We need the plate that closes each flank of a small sweeper's chassis. Measure from the ground below the rear axle, x forward, z up.

It lies on the outer face of a 40 mm chassis rail, which runs from x −400 to 1,347 at z 437.5 to 477.5. The deck lies on top at 477.5. In front it meets a cross plate at x 1,347 that reaches down to z 165.

Keep these free:
- the rear wheel, radius 200 about x 0, z 200, which comes off sideways;
- a roller brush, radius 150 about x 490, z 150, which also comes out sideways, and its cover's M6 bolts at x 300 and 680, z 150 and 345;
- a belt guard reaching to x 804, z 311 and to x 772, z 362;
- a side brush that rises to z 222 between x 880 and 1,140, and to z 162 ahead of x 1,156.

It sees stones, water and knocks, but carries no planned load. 200 a year.

The neighbours ask for a flat skin with large openings, so I cut it by laser from 2.5 mm S235. It needs no folds: it is welded to the rail and the front plate, and powder coated with them.

The wheel arch has a radius of 214 mm, 14 mm more than the tyre, and is open below so that the wheel comes straight off. The roller's opening runs from x 285 to 806 and up to z 423. That leaves 15 mm from the rear bolts' centres to the edge, and 2 mm beside the belt guard at its tightest corner. Above the opening a strip 54.5 mm deep stays whole and backs onto the rail.

Over the side brush the edge lies at z 237, 15 mm above the raised disc. Farther forward it drops to 165, level with the front plate. The skirts beside the wheel end 108 mm above the road. Behind x −245 only a band above z 395 remains. Free corners are mostly rounded by 8 mm or more.

CAD program (build123d, mm):

```python
"""Side plate, drawn flat from the brief's datum: x forward, y up (the brief's z), z through the thickness."""

import math
from build123d import *

GAUGE = 2.5
PLATE = 3
DECK_Z = 480
REAR_X = -400
FRONT_X = 1350
UNDER_Z = DECK_Z - GAUGE
NOSE_X = FRONT_X - PLATE
ARCH_R, VALANCE_Z, APRON_Z, BAND_Z = 214, 108, 165, 395
SIDE_OPENING = [(1156, APRON_Z, 8), (1145, 237, 10), (806, 237, 8), (806, 335, 30), (743, 423, 25), (285, 423, 10), (285, VALANCE_Z, 8)]
WHEEL_R = 200


def outline(corners):
    """A face inside corners (x, y) or (x, y, radius)."""
    runs = []
    for before, corner, after in zip(corners[-1:] + corners[:-1], corners, corners[1:] + corners[:1]):
        point, radius = Vector(corner[:2]), corner[2] if len(corner) > 2 else 0
        back, ahead = (Vector(before[:2]) - point).normalized(), (Vector(after[:2]) - point).normalized()
        half = math.radians(back.get_angle(ahead)) / 2
        reach = radius / math.tan(half)
        runs.append([point + back * reach, point + (back + ahead).normalized() * (radius / math.sin(half) - radius), point + ahead * reach] if radius else [point])
    with BuildSketch() as sketch:
        with BuildLine():
            for run, following in zip(runs, runs[1:] + runs[:1]):
                if len(run) == 3:
                    ThreePointArc(*run)
                if (run[-1] - following[0]).length > 1e-6:
                    Line(run[-1], following[0])
        make_face()
    return sketch.sketch


with BuildPart() as plate:
    with BuildSketch():
        arch = [(ARCH_R, VALANCE_Z, 8), (ARCH_R, WHEEL_R + ARCH_R, ARCH_R), (-ARCH_R, WHEEL_R + ARCH_R, ARCH_R), (-ARCH_R, VALANCE_Z, 8)]
        tail = [(-245, VALANCE_Z, 8), (-245, BAND_Z, 8), (REAR_X, BAND_Z, 8)]
        add(outline([(REAR_X, UNDER_Z), (NOSE_X, UNDER_Z), (NOSE_X, APRON_Z)] + SIDE_OPENING + arch + tail))
    extrude(amount=GAUGE)

result = plate.part
```
